The pin turns a small crank's rotation into the swing of a toy robot's leg.

- Datum: outer face of the crank disc, which is 1 mm thick steel. The pin stands on it, 3 mm from the disc's centre.
- It runs in a slot 2.7 mm wide in a steel lever 0.8 mm thick. The lever's near face is 1.15 mm from the datum.
- The leg has side play: the lever can move outward by up to 0.7 mm and must not come off.
- Behind the disc a fixed plate leaves 0.6 mm.
- Motion: about 60 turns a minute, sliding 6 mm up and down the slot each turn, hardly oiled.
- Worst load: 81 N across the pin at the lever's middle, when someone forces the leg.
- Two per robot, 40,000 a year.

Sliding in a steel slot with little oil decides the material: brass C260, which runs on steel without seizing and is soft enough to head and rivet.

The running part is 2.5 mm in diameter, 0.2 mm less than the slot, and 3.5 mm long. The lever's far face is at 1.95 mm, or 2.65 mm with full side play, so it stays on the pin.

A 2 mm tail goes through the disc and is riveted behind it. The shoulder between the two diameters seats on the disc and keeps the pin square. The riveted head is 2.7 mm across and 0.35 mm high, which leaves 0.25 mm to the fixed plate.

The tail is the weakest section. With 81 N acting 1.55 mm from the disc it sees 126 / 0.785 = 160 MPa, and 232 MPa with full side play, which headed brass bears.

The part in OpenSCAD (millimetres):

```openscad
// Crank pin, as riveted: z = 0 is the disc's outer face; the running part stands out toward -z, the tail goes through the disc toward +z.

$fn = 96;

PLAY = 0.1;
POINT = 0.2;
CRANK_TAIL = 2;
PEEN_SPREAD = 0.7;
PEEN_H = 0.35;
CRANK_T = 1;
CRANK_PIN_D = 2.5;
CRANK_PIN_L = 3.5;

bent = true;

// A stepped pin from z = start, pointed at both ends; each step is [diameter, end].
module stepped(start, steps, point = POINT) {
    last = len(steps) - 1;
    end = steps[last][1];
    rotate_extrude()
        polygon([
            [0, start],
            [steps[0][0] / 2 - point, start],
            for (i = [0:last])
                let (
                    r = steps[i][0] / 2,
                    low = i == 0 ? start + point : steps[i - 1][1],
                    high = i == last ? end - point : steps[i][1]
                )
                each [[r, low], [r, high]],
            [steps[last][0] / 2 - point, end],
            [0, end]
        ]);
}

// Length of a straight tail that holds enough metal to fill the hole and the peened head.
function tail_length(d, grip) =
    (grip * pow(d, 2) + PEEN_H * pow(d + PEEN_SPREAD, 2)) / pow(d - PLAY, 2);

// Steps of a tail through sheet this thick, up from z = 0: peened over, or as long as that takes.
function rivet_tail(d, grip, bent) =
    bent ? [[d, grip], [d + PEEN_SPREAD, grip + PEEN_H]]
         : [[d - PLAY, tail_length(d, grip)]];

function crank_pin_steps(bent = true) =
    concat([[CRANK_PIN_D, 0]], rivet_tail(CRANK_TAIL, CRANK_T, bent));

stepped(-CRANK_PIN_L, crank_pin_steps(bent), POINT / 2);
```
